- Guides a lifting slider up and down inside a painted sheet-steel mast, quietly and without marking the paint.
- Runs on a ball bearing 10 x 30 x 9, held on a 10 mm stud square to the slider's cheek. Measured from the cheek's face, the bearing lies between 7 and 16 mm.
- The stud's screw head, 16 across, reaches to 23 mm; the mast's side wall is at 30.7 mm.
- The wall it rolls on is 22 mm from the stud's axis. On two of the four places that wall is a lip, flat from about 3 to 28 mm from the cheek.
- Load about 130 N, at up to 60 mm/s.
- Dusty, dry hall, no lubrication.
- 1,200 a year.

The wall's distance fixes the tread at 44 mm. Acetal runs dry, doesn't scratch paint, and at 130 N and less than half a turn a second it is hardly loaded. At 1,200 a year I turn it from bar, with tread and bearing seat in one chucking so that they run true to each other.

The bearing must stay in without a circlip. Its seat is 29.92, a light press for plastic. On one side a 2 mm lip with a 24 mm opening stops the outer ring and clears the inner one. On the other a barb of 29.4 snaps over it. The seat is 9.2 long for the 9 mm bearing.

The roller is 13 wide, from 5 to 18 mm off the cheek, so it clears the cheek and stays on the flat of the lip. Both tread edges have a 1 mm chamfer. The wall round the bearing is 7 mm.

CAD program (build123d, mm):

```python
"""Slider roller, about its axis. z = 0 is the lip's outer face, 5 mm off the slider's cheek; z runs away from the cheek."""

from build123d import *

PLASTIC_PRESS = 0.08
SLIDER_ROLLER_D = 44
SLIDER_ROLLER_W = 13
ROLLER_LIP, ROLLER_BARB_D = 2, 29.4


def turned(*corners):
    """Half the section of a round piece about z, through (diameter, z) corners; a third number chamfers that corner."""
    with BuildSketch(Plane.XZ) as sketch:
        Polygon(*[(corner[0] / 2, corner[1]) for corner in corners], align=None)
        for corner in corners:
            if len(corner) > 2:
                chamfer(sketch.vertices().sort_by_distance((corner[0] / 2, corner[1], 0))[0], corner[2])
    return sketch.sketch


ROLLER_SEAT_D, ROLLER_BARB_Z = 30 - PLASTIC_PRESS, ROLLER_LIP + 9.2

with BuildPart() as roller:
    revolve(turned((24, 0), (SLIDER_ROLLER_D, 0, 1), (SLIDER_ROLLER_D, SLIDER_ROLLER_W, 1), (ROLLER_BARB_D, SLIDER_ROLLER_W, 0.6), (ROLLER_BARB_D, ROLLER_BARB_Z),
                   (ROLLER_SEAT_D, ROLLER_BARB_Z), (ROLLER_SEAT_D, ROLLER_LIP), (24, ROLLER_LIP)))

result = roller.part
```
